Background: a thin keyboard module hangs under the top sheet of a shallow sliding tray, and typing hands would bend it. A part is needed to back it.

Requirements, from the keyboard's centre and the tray's floor:
- The module's flat underside is 9.9 mm above the floor and about 336 × 121 mm.
- The module is held by four M3 screws from below, into posts at 240 × 138 mm centres; this part goes under the same screws.
- Ribs rise from the floor in front and behind. At floor level they begin 61 mm from the centre line.
- Hands may press anywhere on the keys with 100 N in all. The floor can take load.
- The tray hangs far out on its slides when in use, so mass counts.
- Dry indoor air; the part is never seen.
- 2,000 a year.

Four screws at the edges would leave the middle of the keyboard unsupported, so the plate also stands on the tray's floor. It is a shallow channel, 328 mm wide, with two legs 220 mm long and 119 mm apart over their outer faces. That puts them just inside the ribs.

I choose 1.5 mm 5052-H32 aluminium, laser cut and bent. It weighs about a third of the same plate in steel and can stay bare indoors. The worst place is either end, 54 mm beyond the legs: 100 N there gives 100 × 54 = 5,400 N mm across the 113 mm wide sheet, or about 127 MPa, still below this temper's yield, typically about 190 MPa.

Four tabs, 12 mm wide with 3.4 mm holes, reach out to the screws. The legs stop 4 mm short of them, so the tabs stay flat while the legs are bent.

CAD program (CadQuery, mm):

```python
"""Keyboard plate. The origin is at the keyboard's centre, 2.8 mm below the top of the tray's floor."""

import cadquery as cq

T = 1
PLATE_T = 1.5
CLEAR = {3: 3.4, 4: 4.5}                          # clearance holes
TRAY_BOTTOM = 1.8
DECK_TOP = 16.5
KEY_TABS = (240, 138)
KEY_PLATE = (328, 119)
KEY_LEG_X = 110
MODULE_Z, KEY_BASE = DECK_TOP - 3, 0.8             # the keyboard hangs on posts 3 long


# It backs the whole keyboard and stands on the tray's floor with two legs
top, floor, y, flat = MODULE_Z - KEY_BASE, TRAY_BOTTOM + T, KEY_PLATE[1] / 2, KEY_PLATE[1] - 4 * PLATE_T
bend = 2 * PLATE_T                                 # outer bend radius

sheet = (
    cq.Workplane("XY", origin=(0, 0, top - PLATE_T))
    .box(KEY_PLATE[0], flat, PLATE_T, centered=(True, True, False))
    .edges("|Z")
    .fillet(3)
)

tab = cq.Sketch().rect(12, KEY_TABS[1] + 12).vertices().fillet(3)
tabs = (
    cq.Workplane("XY", origin=(0, 0, top - PLATE_T))
    .pushPoints([(-KEY_TABS[0] / 2, 0), (KEY_TABS[0] / 2, 0)])
    .placeSketch(tab)
    .extrude(PLATE_T)
)

holes = (
    cq.Workplane("XY", origin=(0, 0, top - PLATE_T))
    .rarray(*KEY_TABS, 2, 2)
    .circle(CLEAR[3] / 2)
    .extrude(PLATE_T)
)

# A bent strip, with its outer face on the plate's top and on the outside of the legs
legs = (
    cq.Workplane("YZ")
    .moveTo(y, floor)
    .lineTo(y, top - bend)
    .tangentArcPoint((y - bend, top), relative=False)
    .lineTo(-y + bend, top)
    .tangentArcPoint((-y, top - bend), relative=False)
    .lineTo(-y, floor)
    .lineTo(-y + PLATE_T, floor)
    .lineTo(-y + PLATE_T, top - bend)
    .tangentArcPoint((-y + bend, top - PLATE_T), relative=False)
    .lineTo(y - bend, top - PLATE_T)
    .tangentArcPoint((y - PLATE_T, top - bend), relative=False)
    .lineTo(y - PLATE_T, floor)
    .close()
    .extrude(KEY_LEG_X, both=True)
)

result = sheet.union(tabs).cut(holes).union(legs)
```
